Job: press the end of a spring pack against its seat in a vibrating feeder drive, evenly enough that the leaves always bend from the same line.

The pack's end presents a flat face 23 mm wide and 18 mm long, centred on an M8 screw. On the other side sits a hard flat washer, 16 mm outside and 8.4 mm inside. The screw pulls with 24 kN and is retightened after running in. The joint sees a 100 Hz load for years and must not settle.

The part may be up to 6 mm thick before the screw gets too short. It sits in workshop air and is handled whenever the drive is retuned. Order quantity is 4,800 a year, eight to a drive.

Thickness does the work here. The force enters through a 16 mm washer and has to reach the edges of a 23 × 18 mm face. Spreading at about 45° through 4.76 mm of steel, it covers 16 + 2 × 4.76 = 25.5 mm, so it reaches all four edges and leaves out only the corners. A thin plate would clamp only the middle and let the leaf's edges lift.

Under the washer the pressure is 24,000 N / 146 mm² = 165 MPa on average, below the 235 MPa yield of S235, so mild steel is enough.

The shape is the pack's own outline with 1 mm corners and one 8.4 mm hole. It is laser cut from sheet and tumbled, so that no sharp edge bites into the pack. Zinc plating keeps it from rusting through repeated handling.

CAD program (CadQuery, mm):

```python
"""Clamp block."""

import cadquery as cq

LEAF_W = 23
CLAMP_L = 18
LEAF_CORNER = 1
CLAMP_HOLE_D = 8.4
BLOCK_T = 4.76
thickness = BLOCK_T

result = (
    cq.Workplane("XY")
    .rect(LEAF_W, CLAMP_L)
    .extrude(thickness)
    .edges("|Z")
    .fillet(LEAF_CORNER)
    .faces(">Z")
    .workplane(origin=(0, 0, thickness))
    .hole(CLAMP_HOLE_D)
)
```
